Clamp a silicone diaphragm to the floor of a weighing housing. Datum: the floor's upper face, on the axis of its 23 mm hole.

The diaphragm's rim is 28 mm across and 1 mm thick. It lies in a recess 28.4 mm wide and 0.8 mm deep. Its rolled fold, 21.6 mm across, hangs down in the hole, and its sleeve, 15.6 mm across, rises above the floor. Both must stay free. Four M3 threads lie on a 33 mm circle at 45° to the housing's sides. Their button-head screws are 1.65 mm high.

Two set screws, M3, stand up through the floor 21.5 mm either side of the axis. Overhead, a bracket hangs 4.5 mm above the floor and can drop 0.2 mm. The rim must be pressed evenly, with nothing sharp against the rubber. The space is dry and closed; ten rings a year.

A flat ring is enough, because the recess already controls the squeeze. The 1 mm rim stands 0.2 mm proud, and the ring presses it down until metal meets metal.

The bore is 23 mm, like the hole in the floor. It covers the rim's full width and stays 0.7 mm outside the fold, so neither fold nor sleeve is touched. The outside is 39 mm: that puts 1.3 mm of metal outside the 3.4 mm screw holes and stays 0.5 mm clear of the two set screws.

The thickness is 1.5 mm. With the screw heads it stands 3.15 mm high, which leaves 1.15 mm under the bracket at its lowest.

I laser-cut it from stainless steel 304 sheet, which is stiff between the screws and needs no coating. The ring is tumbled afterwards, since a cut edge would otherwise leave a burr against the silicone.

CAD program (OpenSCAD, mm):

```openscad
// Diaphragm ring.

$fn = 96;

M3_CLEAR = 3.4;
FLOOR_HOLE = 23;
RING_D = 39;
RING_T = 1.5;
RING_PCD = 33;
eps = 0.01;

function four(x, y) = [[x, -y], [x, y], [-x, y], [-x, -y]];

RING_SCREWS = four(RING_PCD / sqrt(8), RING_PCD / sqrt(8));

module hole(d) {
    translate([0, 0, -eps])
        cylinder(d = d, h = RING_T + 2 * eps);
}

module ring() {
    difference() {
        cylinder(d = RING_D, h = RING_T);
        hole(FLOOR_HOLE);
        for (p = RING_SCREWS)
            translate(p) hole(M3_CLEAR);
    }
}

ring();
```
